Please design the fixed rail for the crossed rollers of a small gripper; both sides use the same rail, so 3,000 a year. Datum: middle of the lower edge facing the fingers, y into the rail, z up.

Two bought roller strips run on it, one per finger. Each is 15.5 mm long with four 3 mm rollers. Their axis is at y −0.35, z 7.5. Each strip is centred on x ±24.6 at mid-stroke and travels 4.5 mm in all. It can creep and must not leave the rail.

The rail stands in an aluminium body whose wall is at y 10.8. On one side of the gripper the wall is at y 10.9 instead, and two M4 set screws in it, at x ±23, z 7.5, bear on the rail's back. A plate lies on it at z 12, with 2.4 mm holes at x ±21.2, y 8.5 and, on the side without set screws, 3 mm dowel holes at x ±12, y 6.3. M4 cap screws at x ±28, y 6.3 come from below; their heads may not protrude.

Worst roller load: 394 N, estimated. Condensate possible.

Line contact under 394 N needs a hard surface, and condensate asks for stainless. I mill 420 stainless, harden it along the raceways and grind seat, sides and grooves.

The bar is 73 × 10.8 × 12 mm. Each strip gets its own 90 degree raceway, 21.2 mm long: 15.5 for the cage, 4.5 for its travel and 0.6 spare at each end. Cross slots 1.6 mm wide form the end walls, stop a creeping cage and let the grinding point run out. At the bar's end 1.3 mm of steel remains. A 0.6 mm relief frees the groove's apex.

Screw heads 4 mm high sit in 5 mm deep counterbores. These leave 0.7 mm towards the outer side, where the body's wall stands behind, touching or 0.1 mm off. The set screws bear above the counterbores.

Two M2 threads join the bar to the plate. Both dowel holes are reamed in every bar, although only one bar of a pair uses them: one part number then serves both sides.

The model, in build123d:

```python
"""Guide bar. Origin: the middle of the lower edge facing the fingers; y into the bar, z up."""

import math
from build123d import *

PITCH = {2: 0.4, 4: 0.7, 5: 0.8}  # ISO metric coarse
RUN_OUT = 2  # pitches of drilled hole under a blind thread
REAM_STOCK, REAM_RUN_OUT = 0.2, 0.6
LEAD = 0.3
LIGHT_PRESS = 0.01
GAP_CLOSED, STROKE = 19, 9
FINGER_W = 18
BLOCK_L = 73
GUIDE_W, CHANNEL_W, BAR_H = 41, 19.4, 12
BAR_W = (GUIDE_W - CHANNEL_W) / 2
ROW_Y, ROW_Z = (CHANNEL_W + FINGER_W) / 4, 7.5
ROLLER_D = 3
CAGE_L, CAGE_ROOM = 15.5, 0.6  # and its room to a stop at each end of the stroke
VEE = ROLLER_D / math.sqrt(2)  # from the row's axis to a 90 degree groove's apex
RELIEF_W, RELIEF_R, RELIEF_L = 0.6, 3.5, 15  # run-out for the wheel at the apex; in the bars it rises at both ends
RACE_L = CAGE_L + STROKE / 2 + 2 * CAGE_ROOM
RACE_X = (GAP_CLOSED + STROKE + RACE_L) / 2
CROSS_SLOT_W, CROSS_SLOT_L, CROSS_SLOT_DEPTH = 1.6, 5.4, 1.9
GUIDE_SCREW_X = 28
GUIDE_SCREW_Y = 16
GUIDE_HOLE_D = 4.4
GUIDE_BORE_D = 7.6
GUIDE_BORE_DEPTH = 5
HOLDER_SCREW = 2
HOLDER_SCREW_X = 21.2
HOLDER_SCREW_Y = 18.2
HOLDER_THREAD_DEPTH = 4
BAR_DOWEL_D = 3
BAR_DOWEL_X = 12
BAR_DOWEL_SEAT = 4.4


def polar(radius, angle):
    return radius * math.cos(math.radians(angle)), radius * math.sin(math.radians(angle))


def corners(x, y):
    return [(x, y), (-x, y), (-x, -y), (x, -y)]


HOLDER_SPOTS = corners(HOLDER_SCREW_X, HOLDER_SCREW_Y)
BAR_DOWEL_SPOTS = corners(BAR_DOWEL_X, GUIDE_SCREW_Y)[:2]


def side_plane(angle, distance, z):
    """An upright face that looks along the angle."""
    return Plane((*polar(distance, angle), z), x_dir=(*polar(1, angle + 90), 0), z_dir=(*polar(1, angle), 0))


def drilled_depth(size, thread_depth):
    return thread_depth + RUN_OUT * PITCH[size]


def tapped_hole(size, depth):
    Hole(size / 2, depth)
    Hole((size - PITCH[size]) / 2, drilled_depth(size, depth))


def reamed_hole(d, depth, lead=LEAD):
    CounterSinkHole(d / 2, d / 2 + lead, depth, 90)
    Hole(round(d - REAM_STOCK, 1) / 2, depth + REAM_RUN_OUT)


def raceway(x, y):
    """The square that two facing V-grooves make round a roller row."""
    with BuildSketch(Plane.YZ.offset(x)) as section:
        with Locations((y, ROW_Z)):
            Rectangle(ROLLER_D, ROLLER_D, rotation=45)
    return section.sketch


row = ROW_Y - CHANNEL_W / 2
with BuildPart() as bar:
    Box(BLOCK_L, BAR_W, BAR_H, align=(Align.CENTER, Align.MIN, Align.MIN))
    chamfer(bar.edges().group_by(Axis.Z)[-1].sort_by(Axis.Y)[-1], LEAD)
    # two closed raceways, each with its relief and cross slots
    for x in (RACE_X, -RACE_X):
        extrude(raceway(x, row), amount=(RACE_L - CROSS_SLOT_W) / 2, both=True, mode=Mode.SUBTRACT)
    with BuildSketch(Plane.XY.offset(ROW_Z)):
        with Locations((0, row + VEE - RELIEF_R)), GridLocations(2 * RACE_X, 0, 2, 1):
            SlotCenterToCenter(RELIEF_L, 2 * RELIEF_R)
    extrude(amount=RELIEF_W / 2, both=True, mode=Mode.SUBTRACT)
    with BuildSketch(side_plane(270, 0, ROW_Z)):
        with GridLocations(2 * RACE_X, 0, 2, 1), GridLocations(RACE_L - CROSS_SLOT_W, 0, 2, 1):
            SlotOverall(CROSS_SLOT_L, CROSS_SLOT_W, rotation=90)
    extrude(amount=-CROSS_SLOT_DEPTH, mode=Mode.SUBTRACT)
    with Locations(Pos(0, GUIDE_SCREW_Y - CHANNEL_W / 2) * Rot(180, 0, 0)), GridLocations(2 * GUIDE_SCREW_X, 0, 2, 1):
        CounterBoreHole(GUIDE_HOLE_D / 2, GUIDE_BORE_D / 2, GUIDE_BORE_DEPTH)
    with Locations((0, -CHANNEL_W / 2, BAR_H)):
        with Locations(*HOLDER_SPOTS[:2]):
            tapped_hole(HOLDER_SCREW, HOLDER_THREAD_DEPTH)
        with Locations(*BAR_DOWEL_SPOTS):
            reamed_hole(BAR_DOWEL_D - LIGHT_PRESS, BAR_DOWEL_SEAT)

result = bar.part
```
